Four of these pull a lathe chuck onto a DIN 55027 size 6 bayonet spindle, which makes 8,000 a year.

The chuck's iron flange has M12 holes, threaded 26 mm deep from its seating face. Behind that face the stud passes through a 23 mm hole in the spindle's flange. A bayonet ring is then turned in under an M12 nut, and the nut tightened to about 70 Nm. The standard gives 50 mm of reach behind the seating face and a collar of 21.5 mm.

The stud must stop at a fixed depth in the iron, stay there when the nut is undone, and be replaceable with an ordinary spanner. Expect coolant, and frequent chuck changes.

Tightening to 70 Nm pulls with about 70 / (0.2 × 0.012) = 29 kN. The weakest sections are the thread reliefs, 9.4 mm across, where that makes 29,000 / 69 = 420 MPa. Tempered 42CrMo4 bears this with room to spare, and R1.2 corners in the reliefs spread the stress.

The stud goes 23 mm into the flange, with 18 mm of full thread, or 1.5 diameters, because iron is weaker than the stud. The 21.5 mm collar, tightened against the flange, sets the depth and holds the stud when the nut is undone. It passes the 23 mm spindle hole with 0.75 mm all round. Two flats, 18 mm across and 8 mm long, at the collar's free end take the spanner.

Beyond the 20 mm collar the M12 thread runs to the 50 mm end. The part is turned and threaded from bar, milled, tempered and blackened.

The part in build123d (millimetres):

```python
"""Stud."""

from build123d import *

EDGE = 0.5  # small chamfers
STUD_M = 12
STUD_L = 50
STUD_IN = 23
COLLAR_D, COLLAR_L, FLATS_AF, FLATS_L = 21.5, 20, 18, 8
STUD_NECK, STUD_ROOT, STUD_LEAD = (9.4, 3.5), 1.2, 1.3  # thread relief, diameter and width, its radius, and chamfer
DOWN = (Align.CENTER, Align.CENTER, Align.MAX)


def turned(outline):
    """The solid of an (r, z) outline about z; a third number is the corner's radius."""
    with BuildPart() as part:
        with BuildSketch(Plane.XZ) as sketch:
            Polygon(*[corner[:2] for corner in outline], align=None)
            for r, z, radius in (corner for corner in outline if len(corner) > 2):
                fillet(sketch.vertices().sort_by_distance((r, z))[0], radius)
        revolve(axis=Axis.Z)
    return part.part


r, lead, (neck_d, neck_w), collar = STUD_M / 2, STUD_LEAD, STUD_NECK, COLLAR_D / 2
with BuildPart() as stud:
    add(turned([
        (0, -STUD_IN), (r - lead, -STUD_IN), (r, lead - STUD_IN), (r, -neck_w), (neck_d / 2, -neck_w, STUD_ROOT), (neck_d / 2, 0, STUD_ROOT),
        (collar - EDGE, 0), (collar, EDGE), (collar, COLLAR_L - EDGE), (collar - EDGE, COLLAR_L),
        (neck_d / 2, COLLAR_L, STUD_ROOT), (neck_d / 2, COLLAR_L + neck_w, STUD_ROOT), (r, COLLAR_L + neck_w),
        (r, STUD_L - lead), (r - lead, STUD_L), (0, STUD_L)]))
    # Spanner flats
    with Locations(*[(0, side * (FLATS_AF + COLLAR_D) / 2, COLLAR_L) for side in (-1, 1)]):
        Box(COLLAR_D, COLLAR_D, FLATS_L, align=DOWN, mode=Mode.SUBTRACT)

result = stud.part
```
